To change the pitch of a tail rotor, a sleeve slides along its shaft while spinning at 6,420 rpm. This part stands still round the sleeve's bearing, 8 × 16 × 5 mm, and passes on the push. A fork moves it from two opposite sides, through pivots held by M3 screws that point at the shaft. Their seats lie 20.5 mm from the shaft's axis, in the bearing's middle plane, and the fork pushes 25 mm out. It moves about 4.8 mm each way. At worst, the servo's stall puts 80 N along the shaft on one side alone. Dust and engine shake are normal. Sixty are needed a year.

The push has to reach the bearing without cocking it, so the part is a ring with two equal lugs. I mill it from aluminium and bore the bearing's seat from one side.

The ring is 20 mm across, which leaves 2 mm round the bearing. It is 7 mm thick: the bearing's 5, a 1 mm lip to stop it, and 1 mm of recess on the open side. The seat is 0.03 over size for retaining compound. Each lug tapers to 7 mm at its end face, 20.5 mm out, where the pivot's screw enters an M3 thread 6.5 mm deep. The core hole ends 4.5 mm short of the bearing. With all 80 N on one lug, bending stays near 10 MPa, so the sizes come from the thread and the bearing and not from strength.

The model, in CadQuery:

```python
"""Slider ring."""

import cadquery as cq

SIDES = (1, -1)  # the lugs on +x and -x
PITCH = {2: 0.4, 2.5: 0.45, 3: 0.5, 4: 0.7, 5: 0.8, 6: 1, 8: 1.25}  # ISO 261 coarse
BEARING = {"625": (5, 16, 5), "685": (5, 11, 5), "686": (6, 13, 5), "688": (8, 16, 5), "6900": (10, 22, 6), "6801": (12, 21, 5), "6805": (25, 37, 7)}  # ISO 15
LEAD_IN = 0.3
BALL_HALF = 4.5
BOND = 0.03
SLIDER_DROP = 25


def tapped(d, depth, x, side):
    """Blind threads, with the core hole three pitches deeper."""
    face = cq.Workplane("YZ", origin=(x, 0, 0))
    thread = face.circle(d / 2).extrude(-side * depth)
    core = face.circle((d - PITCH[d]) / 2).extrude(-side * (depth + 3 * PITCH[d]))
    return thread.union(core)


_, outside, wide = BEARING["688"]
reach = SLIDER_DROP - BALL_HALF

lugs = (
    cq.Workplane("XY")
    .polyline([
        (4, -9), (reach, -3.5), (reach, 3.5), (4, 9),
        (-4, 9), (-reach, 3.5), (-reach, -3.5), (-4, -9),
    ])
    .close()
    .extrude(wide / 2 + 1, both=True)
)
part = (
    cq.Workplane("XY")
    .circle(outside / 2 + 2)
    .extrude(wide / 2 + 1, both=True)
    .union(lugs)
    .faces(">Z")
    .workplane(origin=(0, 0, 0))
    .cboreHole(13.5, outside + BOND, wide + 1)
    .faces(">Z")
    .edges(cq.selectors.RadiusNthSelector(0))
    .chamfer(LEAD_IN)
)
for s in SIDES:
    part = part.cut(tapped(3, 6.5, s * reach, s))

result = part
```
